- Job: gives the crossbar of a storage stand a bolting face for the leaning post that holds a 40 kg exoskeleton.
- Datum: middle of the crossbar's top face; y runs along the bar, x forward.
- Below: steel crossbar, 50 mm square tube, wall 2, outer corner radius 4. It has 9 mm holes at y = ±50 for screw tips. The joint is never undone.
- Above: the post's foot plate, 50 × 130 mm (130 along y) and 10 thick, held by two M8×20 screws at x = 0, y = ±50. The post comes off for transport.
- Load: 400 N hanging 0.5 m ahead, so 200 N m tipping the post forward.
- Dry, indoors.
- Two a year.

The post must unbolt from a tube whose 2 mm wall would hold less than two turns of an M8 thread. A plate welded on top supplies the thread.

- **Thickness:** 8 mm gives one screw diameter of thread. An M8×20 through the 10 mm foot plate fills it, and its tip goes 2 mm into the tube's hole.
- **Load:** the screws sit 25 mm from the front edge, so 200 N m / 25 mm / 2 = 4 kN on each.
- **Outline:** 50 × 130 mm, to back the foot plate fully. At the tube's own width, the tube's rounded corners leave a groove for the weld along both long edges.
- **Material and process:** S235 welds readily to the tube. The blank is laser-cut with 5 mm corners, then drilled, tapped and tumbled.

The model, in build123d:

```python
"""Base plate."""

from build123d import *

FOOT_PLATE = (50, 130, 10)
BASE_PLATE_T = 8
FOOT_BOLT_Y = 50
DOWN = (Align.CENTER, Align.CENTER, Align.MAX)


def top(z):
    return Plane.XY.offset(z)


def holes(face, places, d, depth):
    with Locations(face), Locations(*places):
        Cylinder(d / 2, depth, align=DOWN, mode=Mode.SUBTRACT)


thick = BASE_PLATE_T
bore = 8

with BuildPart() as plate:
    with BuildSketch():
        RectangleRounded(*FOOT_PLATE[:2], 5)
    extrude(amount=thick)
    holes(top(thick), [(0, way * FOOT_BOLT_Y) for way in (-1, 1)], bore, thick)

result = plate.part
```
